Every lock of a decorative range comes with one key, 100,000 a year. It is gold in colour, carried loose, and turned between two fingers. Heights are in mm above the pad on which the key's end rests.

- Post on the key's axis: 1.4 across at the root, 1.28 at the tip, 2.2 high, with a small root fillet.
- Keyhole, from 2.9 to 5.5: round part 3.33 across at its narrowest, with a slot 2.2 wide that reaches 4.16 from the axis.
- Bolt, from 0.7 to 1.7: a 55° ramp, 1.75 from the axis. The key must draw it at least 1.5 along its slide, then stay there unheld against the spring.
- Once turned, the key must not pull out.
- Stop lug: from 1.85 to 3.3 from the axis, 2.4 high. Forced against it, the key must stand 0.3 N m.
- Whole length: at most 30.

An ornamental bow and a working end in one piece suit a zinc die casting, gold plated and parted on the bow's plane, with a slide for the bore.

The 3 mm barrel has 0.33 mm of play in the keyhole. The bore is 1.7 mm, tapered like the post, which gives 0.3 mm of play; at 3 mm deep it clears the post's tip by 0.8 mm.

The bit reaches 3.5 mm and draws the bolt (3.5 − 1.75) / sin 55° = 2.1 mm. Its end is round about the axis, so the resting bolt does not turn it. It is 2 mm long and so passes 0.9 mm behind the front wall, which keeps the key in.

At 0.3 N m the lug presses with 117 N. On the 1.6 mm thick bit that makes about 157 MPa at the root, which is blended into the barrel; zinc breaks near 280 MPa.

The oval bow is 11 by 9.2 mm, and the key is 24 mm long. Three beads decorate the neck.

The model, in CadQuery:

```python
"""Key. The end that rests on the pad is at y = 0, and heights above the pad run towards -Y."""

import math
import cadquery as cq

OUT_DRAFT = 1.5
EDGE_R, SMALL_R = 0.4, 0.2
POST_D = 1.4
GAP = 0.2
KEY_L, BARREL_D, BARREL_L, KEY_EDGE_R = 24, 3, 11.2, 0.3
NECK_D, NECK_BEAD_H, NECK_PITCH, NECK_BEADS, NECK_END_D, NECK_END_Y = 2.55, 0.15, 0.95, 3, 3.3, -15.2
BOW_W, BOW_L, BOW_HOLE_W, BOW_HOLE_L = 11, 9.2, 5.7, 4
BIT_R, BIT_L = 3.5, 2
KEY_T, BORE_D, BORE_L = 1.6, POST_D + 0.3, 3

grooves = [(NECK_D / 2, -BARREL_L - i * NECK_PITCH) for i in range(NECK_BEADS + 1)]
shoulder = (BARREL_D / 2, KEY_EDGE_R - BARREL_L)

# bit; its end is round about the barrel, so the bolt rests on it without turning the key
bit_x = math.sqrt(BIT_R**2 - (KEY_T / 2) ** 2)
bit = (
    cq.Workplane("XZ")
    .moveTo(0, -KEY_T / 2)
    .lineTo(bit_x, -KEY_T / 2)
    .threePointArc((BIT_R, 0), (bit_x, KEY_T / 2))
    .lineTo(0, KEY_T / 2)
    .close()
    .extrude(BIT_L)
    .edges()
    .fillet(KEY_EDGE_R)
)

# bow
bow = (
    cq.Workplane("XY", origin=(0, BOW_L / 2 - KEY_L, -KEY_T / 2))
    .ellipse(BOW_W / 2, BOW_L / 2)
    .ellipse(BOW_HOLE_W / 2, BOW_HOLE_L / 2)
    .extrude(KEY_T)
    .faces("|Z")
    .edges()
    .fillet(KEY_EDGE_R)
)

# barrel and beaded neck
stem = (
    cq.Workplane("XY")
    .moveTo(0, NECK_END_Y)
    .lineTo(0, 0)
    .lineTo(BARREL_D / 2 - SMALL_R, 0)
    .tangentArcPoint((BARREL_D / 2, -SMALL_R), relative=False)
    .lineTo(*shoulder)
    .tangentArcPoint(grooves[0], relative=False)
)
for upper, lower in zip(grooves, grooves[1:]):
    stem = stem.threePointArc((NECK_D / 2 + NECK_BEAD_H, (upper[1] + lower[1]) / 2), lower)
stem = (
    stem.lineTo(NECK_END_D / 2, NECK_END_Y)
    .close()
    .revolve(360, (0, 0, 0), (0, 1, 0))
    .faces("<Y")
    .edges()
    .fillet(EDGE_R)
)

key = bit.union(bow).union(stem)

# blends the bit into the barrel
key = key.edges(
    cq.selectors.BoxSelector((1, -BIT_L - GAP, -KEY_T), (BARREL_D / 2, -SMALL_R, KEY_T))
).fillet(KEY_EDGE_R)

# bore for the post
bore = cq.Solid.makeCone(
    BORE_D / 2,
    BORE_D / 2 - BORE_L * math.tan(math.radians(OUT_DRAFT)),
    BORE_L,
    pnt=cq.Vector(0, 0, 0),
    dir=cq.Vector(0, -1, 0),
)
key = key.cut(cq.Workplane(obj=bore))
key = (
    key.edges("%CIRCLE")
    .filter(lambda edge: abs(edge.radius() - BORE_D / 2) < 1e-6)
    .chamfer(SMALL_R)
)

result = key
```
